Drive-end housing of a servo motor: it mounts the motor and carries its front bearing. Distances run back from the flange face.

- Machine: pilot 95 j6, 3 mm forward; four 9 mm holes on a 115 mm circle, on the diagonals. M8 by 20 hexagon screws enter from behind.
- Bearing 47 by 14 mm, from 13 to 27 mm; shaft seal 35 by 7 mm, from 3 to 10 mm
- Bearing cap behind it, 68 mm across, with a 2 mm nose that bears on the outer ring; held by four M4 screws on a 57 mm circle, put in from the front, their cheese heads 7 by 2.6 mm on copper sealing rings 8 by 1 mm
- Stator housing: 115 mm square, corner radius 21; joint at 45.5 mm; register 103 H7, 7 mm deep; O-ring cord 1.5 mm
- Four M4 tie rods on a 92 mm square, ending at 33.2 mm, with nuts
- 3 mm locating pin, 17 mm right and 53.5 mm above the axis seen from the front, 2.5 mm proud
- A pulley may turn flush with the flange face inside the pilot
- 637 N across the bearing, 200 N thrust, 10 N m
- Coolant spray; 8,000 a year

The mounting screws lie within the body's outline, so the shield narrows to a neck between a 7 mm flange and the rear plate. The tie rods' ends leave 26 mm free behind the flange; an M8 by 20 hexagon screw with its head needs 25.3 mm.

Die casting in A380 suits 8,000 a year. Four slides form the neck, and the inside is hollow from the rear round the bearing hub. The hub keeps about 3.5 mm of wall round the 47 mm seat, but only 2.75 mm where the cap screws' holes pass it. Eight ribs stiffen the front web, and four wedge ribs stand on the neck.

The casting leaves 0.3 to 0.9 mm for turning on the pilot, spigot, bearing seat and seal bore. Bearing seat and spigot both open to the rear, so one chucking can cut both. Seal hub and ribs stay 2 and 2.5 mm behind the flange face, clear of the pulley. The cap screws' heads sit in cups between the ribs.

The part in build123d (millimetres):

```python
"""Front shield.

The flange face lies on z = 0 and z points forward, out of the motor, so places behind the face are negative; y points up.
Names that end in _X are places along z.
"""

import math
from build123d import *

FRAME, FRAME_R = 115, 21
HOUSING_FRONT_X = -45.5
TIE_SQUARE = 92
TIE_HOLE = 4.5
TIE_R = TIE_SQUARE / math.sqrt(2)
TIE_SINK = 6
PIN_AT = (17, 53.5)
PIN_HOLE = 3.2
PIN_HOLE_DEPTH = 3.5
SPIGOT_D, SPIGOT_LENGTH, SPIGOT_BORE = 102.96, 6, 94
GROOVE_D, GROOVE_FROM, GROOVE_WIDTH = 100.6, 2, 2.1  # squeezes the cord by 20%
STOCK = 0.5  # machining stock on the castings
LEAD_IN = 0.5
M4_CLEAR = 4.5
FLANGE, FLANGE_CORNER_D, FLANGE_T = 102, 136, 7
PILOT_D, PILOT_H, PILOT_BORE = 95, 3, 87
MOUNT_PCD, MOUNT_HOLE, MOUNT_SEAT = 115, 9, 16
NUT_SEAT_X, NUT_SEAT = -39.2, 12
NECK_FRONT, NECK_REAR = (45.8, -7.8), (47.5, -38.3)  # the neck's slanted faces: distance from the axis, place
NECK_DRAFT, NECK_ROOT_R = 1.5, 5
WEDGE_RIB, WEDGE_TIP_X, WEDGE_BLEND = 3.5, -10, 1
WEB_FRONT_X, WEB_REAR_X = -9, -12.5
FACE_RIBS, FACE_RIB, FACE_RIB_X = 8, 3.5, -2.5
SEAL_HUB_D, BEARING_HUB_D, HUB_END_X = 41, 54, -28.3
SEAL_HUB_X = -2  # inside the pilot, all that stands still stays this far behind a pulley on the shaft's shoulder
CAP_PCD, CAP_BOSS_D, CAP_SEAT_X = 57, 10, -6
CAP_CUP_D, CAP_CUP_BORE, CAP_CUP_X = 12.6, 8.8, -3.5  # each screw's head lies in a cup
FRONT_BEARING = (20, 47, 14, 28.6)  # 6204, sealed and greased: bore, outside, width, inner ring
FRONT_SHOULDER_X = -27
FRONT_BEARING_X = FRONT_SHOULDER_X + FRONT_BEARING[2]
SEAL_D, SEAL_W, SEAL_X, SEAL_LAND_D, SEAL_LEAD = 35, 7, -3, 30, 1.5  # DIN 3760


def slope(degrees):
    return math.tan(math.radians(degrees))


def rounded(corners):
    """For each corner of a closed outline, the points that it becomes: itself, or start, middle and end of its radius."""
    points = [Vector(*corner[:2]) for corner in corners]
    for k, corner in enumerate(corners):
        here = points[k]
        if len(corner) == 2:
            yield [here]
            continue
        back, ahead = (points[k - 1] - here).normalized(), (points[(k + 1) % len(points)] - here).normalized()
        radius, half = corner[2], math.radians(back.get_angle(ahead)) / 2
        leg = radius / math.tan(half)
        yield [here + back * leg, here + (back + ahead).normalized() * (radius / math.sin(half) - radius), here + ahead * leg]


def profile(*corners, plane=Plane.XZ):
    """A closed outline; a third number in a corner is its radius."""
    bends = list(rounded(corners))
    with BuildSketch(plane) as outline:
        with BuildLine():
            for bend, following in zip(bends, bends[1:] + bends[:1]):
                if len(bend) == 3:
                    ThreePointArc(*bend)
                Line(bend[-1], following[0])
        make_face()
    return outline.sketch


def mirrored(corners):
    """One side of a slot or rib and its mirror image, as one outline."""
    return [(u, -v, *radius) for u, v, *radius in corners] + list(reversed(corners))


def drilled(d, depth):
    """What a blind drilled hole takes away, down from z = 0."""
    with BuildPart() as hole:
        revolve(profile((0, 0), (d / 2, 0), (d / 2, -depth), (0, -depth - d / 2 * slope(20))), Axis.Z)
    return hole.part


def level(z):
    return Plane.XY.offset(z)


def front_shield_casting():
    half, back, spigot_end = FLANGE / 2, HOUSING_FRONT_X - STOCK, HOUSING_FRONT_X - SPIGOT_LENGTH - STOCK
    plate_front, reach = NECK_REAR[1], 35
    with BuildPart() as shield:
        # plate, and the block from which neck and flange are left
        with BuildSketch(level(back)):
            RectangleRounded(FRAME, FRAME, FRAME_R)
        extrude(amount=plate_front - back)
        with BuildSketch(level(plate_front)):
            Rectangle(FLANGE, FLANGE)
            Circle(FLANGE_CORNER_D / 2, mode=Mode.INTERSECT)
        extrude(amount=STOCK - plate_front)
        fillet(shield.edges(Select.LAST).filter_by_position(Axis.Z, plate_front - 0.01, plate_front + 0.01), 1.5)
        # four scoops make room for the mounting screws
        for k in range(4):
            scoop = profile((*NECK_FRONT, 1.2), (*NECK_REAR, NECK_ROOT_R), (NECK_REAR[0] + reach, NECK_REAR[1] - reach * slope(NECK_DRAFT)),
                            (NECK_FRONT[0] + reach, NECK_FRONT[1] + reach * slope(NECK_DRAFT)), plane=Plane.XZ.rotated((0, 0, 45 + 90 * k)))
            extrude(scoop, amount=FRAME / 2, both=True, mode=Mode.SUBTRACT)
        # flat seats for the mounting screws and the tie nuts
        with BuildSketch(level(-FLANGE_T)):
            with PolarLocations(MOUNT_PCD / 2 + 10, 4, 45):
                SlotCenterToCenter(20, MOUNT_SEAT)
        extrude(amount=-2, mode=Mode.SUBTRACT)
        with BuildSketch(level(NUT_SEAT_X)):
            with PolarLocations(TIE_R + 10, 4, 45):
                SlotCenterToCenter(20, NUT_SEAT)
        extrude(amount=2, mode=Mode.SUBTRACT)
        # a wedge rib blends into each flat of the neck
        with BuildPart(mode=Mode.PRIVATE) as rib:
            foot = WEDGE_RIB / 2 + 2 * WEDGE_BLEND
            section = mirrored([(half - 1, foot), (half, foot), (half, WEDGE_RIB / 2, WEDGE_BLEND), (FRAME / 2 + 1, WEDGE_RIB / 2)])
            extrude(profile(*section, plane=level(plate_front)), amount=WEDGE_TIP_X - plate_front, dir=(0, 0, 1))
            extrude(profile((half - 1, plate_front), (FRAME / 2, plate_front), (half, WEDGE_TIP_X), (half - 1, WEDGE_TIP_X)), amount=foot, both=True, mode=Mode.INTERSECT)
        with PolarLocations(0, 4):
            add(rib.part)
        # pilot and spigot
        with BuildSketch(level(STOCK)):
            Circle(PILOT_D / 2 + STOCK + 0.1)
        extrude(amount=PILOT_H, taper=2)
        with BuildSketch(level(back)):
            Circle(SPIGOT_D / 2 + STOCK + 0.2)
        extrude(amount=-SPIGOT_LENGTH, taper=2)
        # the flange face is a ring of pockets between ribs, with four cups for the screws
        revolve(profile((0, PILOT_H + STOCK), (PILOT_BORE / 2, PILOT_H + STOCK), (PILOT_BORE / 2 - 0.4, WEB_FRONT_X + 6, 3), (PILOT_BORE / 2 - 5.5, WEB_FRONT_X, 3),
                        (SEAL_HUB_D / 2 + 0.5, WEB_FRONT_X, 1), (SEAL_HUB_D / 2, SEAL_HUB_X), (0, SEAL_HUB_X)), Axis.Z, mode=Mode.SUBTRACT)
        with BuildSketch(level(WEB_FRONT_X - 1)):
            with PolarLocations((SEAL_HUB_D + PILOT_BORE) / 4, FACE_RIBS, 180 / FACE_RIBS):
                Rectangle((PILOT_BORE - SEAL_HUB_D) / 2 + 2, FACE_RIB + 1)
        extrude(amount=FACE_RIB_X - WEB_FRONT_X + 1, taper=3)
        with BuildSketch(level(WEB_FRONT_X)):
            with PolarLocations(CAP_PCD / 2, 4):
                Circle(CAP_CUP_D / 2)
        extrude(amount=CAP_CUP_X - WEB_FRONT_X, taper=5)
        with BuildSketch(level(WEB_FRONT_X)):
            with PolarLocations((CAP_PCD - CAP_CUP_D) / 2, 4):
                Rectangle(CAP_CUP_D / 2, CAP_CUP_D / 2)
        extrude(amount=CAP_CUP_X - WEB_FRONT_X, taper=5)
        with BuildSketch(level(CAP_CUP_X)):
            with PolarLocations(CAP_PCD / 2, 4):
                Circle(CAP_CUP_BORE / 2)
        extrude(amount=CAP_SEAT_X - CAP_CUP_X, taper=6, mode=Mode.SUBTRACT)
        # the neck is hollow from behind, round the bearing hub
        with BuildPart(mode=Mode.SUBTRACT):
            revolve(profile((0, spigot_end), (SPIGOT_BORE / 2 + 0.5, spigot_end), (SPIGOT_BORE / 2 - 0.3, WEB_REAR_X + 8, 1.2),
                            (SPIGOT_BORE / 2 - 7.5, WEB_REAR_X, 5), (0, WEB_REAR_X)), Axis.Z)
            with BuildSketch(level(spigot_end)):
                Rectangle(91, 91, rotation=45)
            extrude(amount=-spigot_end, taper=4, mode=Mode.INTERSECT)
        with BuildSketch(level(WEB_REAR_X)) as hub:
            Circle(BEARING_HUB_D / 2 + 0.6)
            with PolarLocations(CAP_PCD / 2, 4):
                Circle(CAP_BOSS_D / 2)
            fillet(hub.vertices().sort_by_distance((0, 0, 0))[:8], 1.5)
        extrude(amount=HUB_END_X - WEB_REAR_X, taper=2)
        seat = FRONT_BEARING[1] / 2
        revolve(profile((0, SEAL_HUB_X), (SEAL_D / 2 - 0.3, SEAL_HUB_X), (SEAL_D / 2 - 0.8, SEAL_X - SEAL_W + STOCK), (SEAL_LAND_D / 2 - 0.6, SEAL_X - SEAL_W + STOCK),
                        (SEAL_LAND_D / 2 - 0.4, FRONT_BEARING_X - STOCK), (seat - 0.9, FRONT_BEARING_X - STOCK), (seat - 0.3, HUB_END_X), (0, HUB_END_X)),
                Axis.Z, mode=Mode.SUBTRACT)
        # the cap screws' holes are cored from both sides
        for start, radius in ((CAP_SEAT_X, 1.75), (HUB_END_X, 2.1)):
            with BuildSketch(level(start)):
                with PolarLocations(CAP_PCD / 2, 4):
                    Circle(radius)
            extrude(amount=SEAL_X - SEAL_W + STOCK - start, taper=1.5, mode=Mode.SUBTRACT)
    return shield.part


def spigot_cut(face, way):
    """What the lathe takes round a shield's spigot, which stands on z = face and points along way."""
    r, groove, far = SPIGOT_D / 2, GROOVE_D / 2, 80
    steps = [(far, 0), (r, 0), (r, GROOVE_FROM), (groove, GROOVE_FROM), (groove, GROOVE_FROM + GROOVE_WIDTH), (r, GROOVE_FROM + GROOVE_WIDTH),
             (r, SPIGOT_LENGTH - LEAD_IN), (r - LEAD_IN, SPIGOT_LENGTH), (40, SPIGOT_LENGTH), (40, SPIGOT_LENGTH + 1), (far, SPIGOT_LENGTH + 1)]
    return profile(*[(radius, face + way * height) for radius, height in steps])


seat, seal, pilot = FRONT_BEARING[1] / 2, SEAL_D / 2, PILOT_D / 2
with BuildPart() as shield:
    add(front_shield_casting())
    revolve(spigot_cut(HOUSING_FRONT_X, -1), Axis.Z, mode=Mode.SUBTRACT)
    # flange face and pilot
    revolve(profile((80, 0), (pilot, 0), (pilot, PILOT_H - LEAD_IN), (pilot - LEAD_IN, PILOT_H), (40, PILOT_H), (40, PILOT_H + 1), (80, PILOT_H + 1)),
            Axis.Z, mode=Mode.SUBTRACT)
    # seal bore and bearing seat
    revolve(profile((0, SEAL_HUB_X), (seal + LEAD_IN, SEAL_HUB_X), (seal, SEAL_HUB_X - SEAL_LEAD), (seal, SEAL_X - SEAL_W), (SEAL_LAND_D / 2, SEAL_X - SEAL_W),
                    (SEAL_LAND_D / 2, FRONT_BEARING_X), (seat, FRONT_BEARING_X), (seat, HUB_END_X + LEAD_IN), (seat + LEAD_IN, HUB_END_X), (0, HUB_END_X)),
            Axis.Z, mode=Mode.SUBTRACT)
    with PolarLocations(MOUNT_PCD / 2, 4, 45):
        CounterSinkHole(MOUNT_HOLE / 2, MOUNT_HOLE / 2 + LEAD_IN, FLANGE_T + 1, 90)
    with Locations(Plane.YX.offset(-HOUSING_FRONT_X)), GridLocations(TIE_SQUARE, TIE_SQUARE, 2, 2):
        CounterSinkHole(TIE_HOLE / 2, TIE_SINK / 2, 10, 90)
    with Locations((*PIN_AT, HOUSING_FRONT_X)), Locations(Plane.YX):
        add(drilled(PIN_HOLE, PIN_HOLE_DEPTH), mode=Mode.SUBTRACT)
    with PolarLocations(CAP_PCD / 2, 4):
        Hole(M4_CLEAR / 2)

result = shield.part
```
